This frame holds a servo motor's stator between two end housings and carries off its heat. Datum: its front end on the motor's axis; z rearward, y up.

- Front housing: 55 mm spigot, 3.5 long. Rear housing: joint at z = 66, 56 mm spigot, 3.1 long. Both carry O-rings.
- Four M3 screws pass from end to end at (-16.2, 26.8) and its quarter turns. A 2 mm dowel enters each end by 3 mm at (-11.3, -27.9).
- Stator core: 56.09 across, z = 13 to 53, entering from the rear; a 2 mm dowel keys it on top at z = 51.
- On top: power socket 11.6 x 3.8 at z = 60.5; four M2 cap screws, reaching 2.8 mm deep, on a 19 mm square round z = 52.5; M3 earth screw at x = 7.1, z = 55.5.
- Screw heads 8.5 across pass at (±24.75, ±24.75).

Stay within 60 mm square. Torque 4.46 N m, 100 °C, coolant splash. 50,000 a year.

The outline is the same from end to end, so the frame is sawn from a 6063 extrusion whose corner reliefs clear the screw heads by 1 mm. The bore is cut in one chucking, which keeps both spigots and the core on one axis. It is 55 mm for the first 13 mm, then 56 mm, and the 0.5 mm step stops the core.

The core is 0.09 mm oversize. At 100 °C aluminium outgrows steel by 11.5e-6 x 56 x 80 = 0.05 mm, so 0.04 mm of grip remains. The wall is 1.75 mm at the reliefs and 2 mm at the flats.

The M2 threads stand 9.5 mm off centre, where the wall is 3.7 mm thick, so their screws stop short of the core. The socket's window has 0.1 mm of play all round. The frame is painted, except for its fits and a 6.4 mm spot face that gives the earth bare metal.

The part in build123d (millimetres):

```python
"""Frame, with its front end on z = 0. Names ending in _AT are distances behind the motor's mounting face, 10 mm ahead of that end."""

import math
from build123d import *

SQUARE = 60
FLAT_W = 39  # between the corner reliefs
CORNER_R = 5.25  # of the reliefs
EDGE_R = 1.2
FRAME_AT = 10
BRACKET_AT = 76
LEAD_IN = 0.4
CLEARANCE = {2: 2.4, 2.5: 2.9, 3: 3.4}
DRILL_POINT = 140
TIE_THREAD = 3
TIE_XY = (-16.2, 26.8)
DOWEL_D = 2
DOWEL_XY = (-11.3, -27.9)
DOWEL_SLIP_D = 2.3
DOWEL_HOLE_DEPTH = 4
FRONT_SPIGOT_D = 55
STACK_AT = 23
CORE_D = 56
STATOR_PIN_AT = 61
MOULD_PLAY = 0.2
CAP_AT = 62.5
CAP_THREAD = 2
CAP_SCREW_PITCH = 19
WINDOW_AT = 70.5
HEADER_W, HEADER_L, HEADER_R = 11.6, 3.8, 1.4  # the power socket in the frame's window
WINDOW_W, WINDOW_L, WINDOW_R = HEADER_W + MOULD_PLAY, HEADER_L + MOULD_PLAY, HEADER_R + MOULD_PLAY / 2
EARTH_THREAD = 3
EARTH_XY = (-7.1, 3)
EARTH_SPOT_D, EARTH_SPOT_DEPTH = 6.4, 0.2  # spot-faced and left bare
ON_BASE = (Align.CENTER, Align.CENTER, Align.MIN)


def pinwheel(xy):
    """A point and its three turns about the axis."""
    x, y = xy
    return [(x, y), (-y, x), (-x, -y), (y, -x)]


def lean(length, angle):
    return length * math.tan(math.radians(angle))


TIE_HOLES = pinwheel(TIE_XY)
CAP_HOLES = pinwheel((CAP_SCREW_PITCH / 2, CAP_SCREW_PITCH / 2))


def half_section(points, rounds=(), radius=0):
    """A section to revolve about z, from (r, z) corners; those in rounds are filleted."""
    with BuildSketch(Plane.XZ) as section:
        with BuildLine():
            Polyline(*points, close=True)
        make_face()
        if rounds:
            fillet([section.vertices().sort_by_distance((*p, 0))[0] for p in rounds], radius)
    return section.sketch


def body_outline():
    """The square with its four corner reliefs, which clear the heads of M5 mounting screws."""
    with BuildSketch() as outline:
        Rectangle(SQUARE, SQUARE)
        with GridLocations(SQUARE, SQUARE, 2, 2):
            RectangleRounded(SQUARE - FLAT_W, SQUARE - FLAT_W, CORNER_R, mode=Mode.SUBTRACT)
        fillet([v for v in outline.vertices() if max(abs(v.X), abs(v.Y)) > SQUARE / 2 - EDGE_R], EDGE_R)
    return outline.sketch


def blind_hole(d, depth, thread=0, tap_depth=0):
    """A drilled hole along +z from z = 0, with its point, and its thread if it has one."""
    mouth = [(thread / 2, 0), (thread / 2, tap_depth), (d / 2, tap_depth)] if thread else [(d / 2, 0)]
    with BuildPart() as hole:
        revolve(half_section([(0, 0), *mouth, (d / 2, depth), (0, depth + lean(d / 2, 90 - DRILL_POINT / 2))]), Axis.Z)
    return hole.part


def downward(points, z):
    return [Location((x, y, z), (180, 0, 0)) for x, y in points]


FRAME_L = BRACKET_AT - FRAME_AT
FRAME_BORE = [(CORE_D / 2 + LEAD_IN, FRAME_L), (CORE_D / 2, FRAME_L - LEAD_IN), (CORE_D / 2, STACK_AT - FRAME_AT),
              (FRONT_SPIGOT_D / 2, STACK_AT - FRAME_AT), (FRONT_SPIGOT_D / 2, LEAD_IN), (FRONT_SPIGOT_D / 2 + LEAD_IN, 0)]
FRAME_TOP = Plane.XZ.offset(-SQUARE / 2)
EARTH_HOLE = (-EARTH_XY[0], CAP_AT - FRAME_AT + EARTH_XY[1])

with BuildPart() as frame:
    extrude(body_outline(), FRAME_L)
    revolve(half_section([(0, FRAME_L), *FRAME_BORE, (0, 0)]), Axis.Z, mode=Mode.SUBTRACT)
    with Locations(TIE_HOLES):
        Cylinder(CLEARANCE[TIE_THREAD] / 2, FRAME_L, align=ON_BASE, mode=Mode.SUBTRACT)
    with Locations([Pos(*DOWEL_XY), *downward([DOWEL_XY], FRAME_L)]):
        add(blind_hole(DOWEL_SLIP_D, DOWEL_HOLE_DEPTH), mode=Mode.SUBTRACT)
    with BuildSketch(FRAME_TOP):
        with Locations((0, WINDOW_AT - FRAME_AT)):
            RectangleRounded(WINDOW_W, WINDOW_L, WINDOW_R)
        with Locations([(x, CAP_AT - FRAME_AT + y) for x, y in CAP_HOLES]):
            Circle(CAP_THREAD / 2)
        with Locations((0, STATOR_PIN_AT - FRAME_AT)):
            Circle(DOWEL_D / 2)
        with Locations(EARTH_HOLE):
            Circle(EARTH_THREAD / 2)
    extrude(amount=SQUARE / 4, mode=Mode.SUBTRACT)
    with BuildSketch(FRAME_TOP):
        with Locations(EARTH_HOLE):
            Circle(EARTH_SPOT_D / 2)
    extrude(amount=EARTH_SPOT_DEPTH, mode=Mode.SUBTRACT)

result = frame.part
```
